A duct crawler's bottom cover needs a seal against dust and splashed water, from -10 to 65 °C, that survives repeated opening. The seal lies in a rebate 1 mm deep, which the flat cover closes metal to metal; measured from the body's middle, the rebate's outer edge runs at ±48 mm across and ±108 mm along with 13.5 mm corners, and steps in to ±45.2 mm over a length of 6 mm, with 4 mm ramps, round screws at ±35 mm along. Its inner edge is the body's opening, at most ±43 mm across and ±103 mm along, and only light screws (eight M3) press the cover down; 120 seals are needed a year.

Eight M3 screws can't squeeze solid rubber evenly over a seam this long, so I choose soft closed-cell EPDM foam. Closed cells don't soak up water.

The sheet is 1.5 mm thick in a rebate 1 mm deep. The cover stops on metal, so the foam is always squeezed by a third and never crushed.

The outer edge follows the rebate with 0.2 mm of play, including the two steps on each side, so that the ring finds its own place. The inner edge is a plain rectangle of 84 × 204 mm with 8.5 mm corners. It overhangs the opening by 1 mm where that is widest, so the ring can shift a little and still cover the land there.

The narrowest places are beside the middle screws, where the ring is 3 mm wide and 2 mm of it lies on the land. It is cut flat from sheet in one piece, with no joint to leak.

The model, in build123d:

```python
"""Cover gasket."""

from build123d import *

ROOM_X, ROOM_Y, ROOM_R = 43, 103, 8.5
COVER_PLAY = 0.2
GASKET_T = 1.5
REBATE_W = 5
GASKET_LIP = 1
TONGUE_X, TONGUE_L, TONGUE_RAMP = 45.2, 6, 4  # the ledge reaches in round the middle screws
COVER_SCREW_Y = (-105, -35, 35, 105)


def mirrored(half):
    """A closed outline of (x, y, radius) corners from its half at +x."""
    return half + [(-x, y, r) for x, y, r in reversed(half)]


def rounded_outline(corners):
    """A face from (x, y, radius) corners."""
    with BuildSketch(mode=Mode.PRIVATE) as outline:
        Polygon(*[(x, y) for x, y, _ in corners], align=None)
        for x, y, r in corners:
            if r:
                fillet(outline.vertices().sort_by_distance((x, y, 0))[0], r)
    return outline.sketch


def rebate(play=0):
    """Outline of the gasket's rebate, which runs inside the cover's screws."""
    x, y, r, tongue = ROOM_X + REBATE_W - play, ROOM_Y + REBATE_W - play, ROOM_R + REBATE_W - play, TONGUE_X - play
    ramp, flat = TONGUE_L / 2 + TONGUE_RAMP, TONGUE_L / 2
    tongues = [corner for at in COVER_SCREW_Y[1:-1] for corner in ((x, at - ramp, 3.5), (tongue, at - flat, 2), (tongue, at + flat, 2), (x, at + ramp, 3.5))]
    return rounded_outline(mirrored([(x, -y, r), *tongues, (x, y, r)]))


with BuildPart() as gasket:
    with BuildSketch():
        add(rebate(COVER_PLAY))
        RectangleRounded(2 * (ROOM_X - GASKET_LIP), 2 * (ROOM_Y - GASKET_LIP), ROOM_R, mode=Mode.SUBTRACT)
    extrude(amount=GASKET_T)

result = gasket.part
```
